A small V0 electronics case needs its back closed, 20,000 times a year, by a part that fits a 1.5 deep recess in the shell's rim and also backs the parts inside. From the lower left rear corner of the case's bounding box (right, up, forward), 2.2 x 8 screws with heads 4.2 across and 1.83 high stand at (3.4, 79.3), (30.6, 76), (6, 45) and (30.6, 23); the board's rear face is at 3.4; a header 22.6 wide, centred at 17, has its rear face at 4.4 in the top wall, takes 30 N rearwards from a screwdriver, and has a 9 wide spring tongue that moves back 0.5. A fixing tube of the shell, 5.8 across, comes through to the rear face at (38.6, 62.5). The shell's wall is open from the rear for two sockets, 13 wide in the lower wall at (10, 33.3) and 10 wide in the right wall at (54, 31), and the cover closes both up to the board. Two infrared diodes flank (39.7, 12.6), where the board has a 2.2 x 9.8 slot and the pane's inner face is at 12.3, and they must not see each other; a 34 x 16 x 0.1 label goes on the outside.

One straight-pull moulding in V0 polycarbonate does all of this. The plate is 1.5 thick and fills the recess with 0.1 of play.

Cups 7.4 across rise to 3.4, and three of them press the board forward. Their 4.6 counterbores are 2.0 deep, so the 1.83 heads sink below the rear face and bear on a 1.4 floor.

At the top edge a tongue 22.8 wide rises to 4.4 and touches the header's back, so the screwdriver's 30 N goes into the cover. An 11 wide relief, 0.8 deep, leaves the spring tongue its 0.5 of travel, and a rib round that room keeps wire strands out of the case. Two shorter tongues rise to 3.4 at other edges.

A fin 1.4 x 9 passes through the board's slot to 11.7, which is 0.6 short of the pane, and parts the two diodes. The label lies in a recess 35 x 17 and 0.2 deep, below the surface.

CAD program (build123d, mm):

```python
"""Rear cover. Plate with cups for the screws, and tongues that close the shell's openings and back the header"""

from build123d import *

DRAFT = 0.5
PLAY = 0.1
WIDTH, HEIGHT, WALL = 54, 83, 1.8
FACE_Z = 13.5
STEP_Z = 15
BODY_Y, STEP_Y = 33.3, 56
LEG_X, LEG_R = 19.2, 11
GUTTER_W = 4
GUTTER_END = 27
SCALLOP, SCALLOP_R = (36, 87.8), 7.5
LUG = (4, 65)
RELIEF_W = 8.6
BOSS = (38.6, 62.5)
BOSS_D = 5.8
GROOVE, GROOVE_R = (-1, 72.6), 1.8
NOTCH = (52.9, 46.6)
NOTCH_R = 3.2
WINDOW = (39.7, 12.6)
RIM = 1.4
COVER = 1.5
BOARD_Z = 3.4
BOARD_T = 1
PARTS_Z = BOARD_Z + BOARD_T
SWITCH_PORT, COIL_PORT, PORT_Z = (10, BODY_Y), (WIDTH, 31), 9  # keyed sockets, 1.5 pitch, flush with the wall
CUP_D = 7.4
CUP_Z = 2
COUNTERBORE_D = 4.6
TAPPING_D = 2.2
TAPPING_L = 8
BAFFLE_T, BAFFLE_W, BAFFLE_Z = 1.4, 9, 11.7
LABEL = (28, 46)
LABEL_W = 34
LABEL_H = 16
LABEL_R = 1.5
LABEL_Z = 0.2
TERMINAL = Vector(17, 83.7, 6.4)  # middle of the header's mouth, on its pins' plane
THIN = 0.6
HEADER_W = 22.6
HEADER_FRONT = 6
TONGUE_W = 9
TONGUE_L = 6.6
TONGUE_ROOM = 0.8
SLIT = 1
CORNER = (3.4, 79.3)  # this screw stands beside the board, the others clamp it
PILOT_ENDS = {CORNER: STEP_Z - WALL, (30.6, 76): CUP_Z + TAPPING_L + THIN, (6, 45): FACE_Z - WALL, (30.6, 23): FACE_Z - WALL}
PILLARS = list(PILOT_ENDS)
PORTS = [(Location(SWITCH_PORT, -90), 13, PORT_Z, BOARD_Z), (Location(COIL_PORT), 10, PORT_Z, BOARD_Z)]
BAY_W, BAY_Z = HEADER_W + 4 * PLAY, TERMINAL.Z + HEADER_FRONT
OPENINGS = [*PORTS, (Location((TERMINAL.X, HEIGHT), 90), BAY_W, BAY_Z + 2 * PLAY, PARTS_Z)]


def rect(x0, y0, x1, y1, mode=Mode.ADD):
    """Sketches a rectangle from corner to corner."""
    with Locations(((x0 + x1) / 2, (y0 + y1) / 2)):
        Rectangle(abs(x1 - x0), abs(y1 - y0), mode=mode)


def open_slot(at, width, run, mode=Mode.ADD):
    """Sketches a slot that is round about a point and runs out along x."""
    with Locations((at[0] + run / 2, at[1])):
        SlotCenterToCenter(abs(run), width, mode=mode)


def level(z):
    return Plane.XY.offset(z)


def outline(inset=0):
    """The case seen from the front."""
    with BuildSketch() as s:
        rect(inset, BODY_Y + inset, WIDTH - inset, HEIGHT - inset)
        rect(LEG_X + inset, inset, WIDTH - inset, STEP_Y)
        fillet(s.vertices().sort_by_distance((LEG_X, 0, 0))[0], LEG_R - inset)
        with Locations(SCALLOP):
            Circle(SCALLOP_R + inset, mode=Mode.SUBTRACT)
    return s.sketch


def gutter(grow=0):
    """The strip along the leg's left side that lies outside the closed box."""
    with BuildSketch() as s:
        rect(LEG_X - 1, -1, GUTTER_END + grow, BODY_Y + PLAY + grow)
        with Locations((LEG_X + GUTTER_W + grow, GUTTER_W + grow)):
            RectangleRounded(WIDTH, HEIGHT, LEG_R - GUTTER_W - grow, align=Align.MIN, mode=Mode.SUBTRACT)
    return s.sketch


def room_plan(inset):
    """The closed box seen from behind, so far inside its outer faces."""
    with BuildSketch() as s:
        add(outline(inset))
        add(gutter(inset - PLAY), mode=Mode.SUBTRACT)
        open_slot(LUG, RELIEF_W + 2 * inset, -RELIEF_W, Mode.SUBTRACT)
        rect(0, LUG[1], GROOVE[0] + GROOVE_R + inset, GROOVE[1], Mode.SUBTRACT)
        for at, r in ((GROOVE, GROOVE_R), (NOTCH, NOTCH_R)):
            with Locations(at):
                Circle(r + inset, mode=Mode.SUBTRACT)
    return s.sketch


relief_w, bore = TONGUE_W + 2 * SLIT, COUNTERBORE_D / 2
with BuildPart() as p:
    with BuildSketch():
        add(room_plan(RIM + PLAY))
        with Locations(BOSS):
            Circle(BOSS_D / 2 + PLAY, mode=Mode.SUBTRACT)
        rect(0, CORNER[1], CORNER[0] + bore, HEIGHT, Mode.SUBTRACT)
    extrude(amount=COVER)
    for place, width, _, z in OPENINGS:
        with BuildSketch(), Locations(place):
            rect(-WALL, PLAY - width / 2, 0, width / 2 - PLAY)
        extrude(amount=z, taper=DRAFT)
    # Cups, and a rib that shuts off the room behind the detent
    with BuildSketch(level(COVER)):
        with Locations(*PILLARS):
            Circle(CUP_D / 2)
        add(room_plan(WALL + 2 * PLAY), mode=Mode.INTERSECT)
        open_slot(CORNER, COUNTERBORE_D - 2 * PLAY, bore)
        with Locations((TERMINAL.X, TERMINAL.Y)):
            rect(-HEADER_W / 2, -2 * WALL, HEADER_W / 2, -WALL)
            with GridLocations(HEADER_W - WALL, 0, 2, 1):
                rect(-WALL / 2, -TONGUE_L, WALL / 2, -WALL)
            rect(-relief_w / 2 - COVER, -TONGUE_L - COVER, relief_w / 2 + COVER, -WALL)
            Rectangle(relief_w, 2 * TONGUE_L, mode=Mode.SUBTRACT)
    extrude(amount=BOARD_Z - COVER)
    with Locations((TERMINAL.X, HEIGHT, PARTS_Z)):
        Box(relief_w, 3 * WALL, 2 * TONGUE_ROOM, mode=Mode.SUBTRACT)
    with Locations(*[Location((*at, 0), (180, 0, 0)) for at in PILLARS]):
        CounterBoreHole(TAPPING_D / 2 + PLAY, bore, CUP_Z)
    with BuildSketch(level(COVER)), Locations(WINDOW):
        Rectangle(BAFFLE_T, BAFFLE_W)
    extrude(amount=BAFFLE_Z - COVER, taper=DRAFT)
    with BuildSketch(), Locations(LABEL):
        RectangleRounded(LABEL_W + 1, LABEL_H + 1, LABEL_R)
    extrude(amount=LABEL_Z, mode=Mode.SUBTRACT)

result = p.part
```
